- Upright in the welded box of a robot tool. Six of them, four at the corners and two halfway along the long sides, keep two 8 mm steel decks 384 mm apart.
- Outer faces lie flush with the deck edges. Other parts inside come within 39 mm of the long edges.
- Thin cover panels screw on with M4, at 18 and 366 mm above the lower deck. A corner post carries panels on two neighbouring sides, a middle post on one.
- Worst load: the box jams against a workpiece while a drive pushes its top sideways with 7.4 kN, shared by all six.
- Dust and splashes; the box is painted.
- 9,000 a year, so one version for all six places is wanted.

I start from the jam. Each post takes 7,400 / 6 = 1,230 N. Held at both ends, it bends with 1,230 × 192 = 236 N m. Square tube of 30 × 30 × 4 mm sees about 80 MPa from that, a third of what S235 stands. It also leaves 9 mm to the parts inside.

The 4 mm wall has a second use: it holds nearly six turns of M4 thread, so the panels need no nuts or inserts inside a closed tube.

For one version, every post has threads at both levels in two neighbouring faces. Turned to suit, it fits any corner; in the middle places one pair stays empty.

Mild steel welds readily to the decks. Each post is a straight saw cut to 384 mm and four tapped holes drilled in a jig. Square ends set the deck spacing by themselves.

The part in build123d (millimetres):

```python
"""Post."""

import math
from collections import namedtuple
from build123d import *

Holes = namedtuple("Holes", "axis spots mouth end d kind", defaults=["drill"])  # kind: drill, ream, tap, or fine (pitch 1.5)
PITCH = {3: 0.5, 4: 0.7, 5: 0.8, 6: 1, 8: 1.25, 10: 1.5, 12: 1.75, 16: 2, 20: 2.5, 24: 3, 27: 2}
FINE_PITCH = 1.5


def outline(points):
    """The sketch of a polygon; a corner (u, v, r) is rounded."""
    if sum(a[0] * b[1] - a[1] * b[0] for a, b in zip(points, [*points[1:], points[0]])) < 0:
        points = points[::-1]
    with BuildSketch() as shape:
        Polygon(*[p[:2] for p in points], align=None)
        for u, v, r in (p for p in points if len(p) == 3):
            fillet(shape.vertices().sort_by_distance((u, v, 0))[0], r)
    return shape.sketch


BOX_HEIGHT = 400
DECK_THICK = 8
SquareTube = namedtuple("SquareTube", "side wall corner length")
POST = SquareTube(30, 4, 6, BOX_HEIGHT - 2 * DECK_THICK)
PANEL_LEVELS = (26, 374)
POST_HOLES = {axis: Holes(axis, [(0, z - DECK_THICK) for z in PANEL_LEVELS], -POST.side / 2, POST.wall - POST.side / 2, 4, "tap") for axis in "XY"}


def point(axis, spot, along):
    u, v = spot
    return Vector({"X": (along, u, v), "Y": (u, along, v), "Z": (u, v, along)}[axis])


def plane(axis, along):
    return {"X": Plane.YZ.offset(along), "Y": Plane.XZ.offset(-along), "Z": Plane.XY.offset(along)}[axis]


def facing(axis, spot, along, way=1):
    """A place whose z points along the axis, or against it."""
    return Location(Plane(point(axis, spot, along), x_dir=plane(axis, 0).x_dir, z_dir=point(axis, (0, 0), way)))


def revolved(axis, profile, spots):
    """A profile of (diameter, along) or (diameter, along, radius), revolved about each spot."""
    one = Solid.revolve(Plane.XZ * outline([(p[0] / 2, *p[1:]) for p in profile]).face(), 360, Axis.Z)
    return [facing(axis, spot, 0) * one for spot in spots]


def thread_pitch(holes):
    return {"tap": PITCH.get(holes.d), "fine": FINE_PITCH}.get(holes.kind)


def pilot_drill(holes):
    """Diameter and depth of the drill that goes first."""
    depth, pitch = abs(holes.end - holes.mouth), thread_pitch(holes)
    if pitch:
        return round(holes.d - pitch + 0.01, 1), depth + 3 * pitch
    return (round(holes.d) - (0.2 if holes.d < 13 else 0.5), depth + 1) if holes.kind == "ream" else (holes.d, depth + 0.5)


def drill(*tables):
    """Drilled, reamed and tapped holes, with their drill points."""
    cutters = []
    for holes in tables:
        way, (d, depth) = math.copysign(1, holes.end - holes.mouth), pilot_drill(holes)
        thread = [(holes.d, holes.end), (d, holes.end), (d, holes.mouth + way * depth)] if thread_pitch(holes) else [(holes.d, holes.mouth + way * depth)]
        cutters += revolved(holes.axis, [(0, holes.mouth), (holes.d, holes.mouth), *thread, (0, holes.mouth + way * (depth + 0.3 * d))], holes.spots)
    add(cutters, mode=Mode.SUBTRACT)


def square_tube(size, *holes):
    side, wall, corner, length = size
    with BuildPart() as tube:
        with BuildSketch():
            RectangleRounded(side, side, corner)
            RectangleRounded(side - 2 * wall, side - 2 * wall, corner - wall, mode=Mode.SUBTRACT)
        extrude(amount=length)
        drill(*holes)
    return tube.part


result = square_tube(POST, *POST_HOLES.values())
```
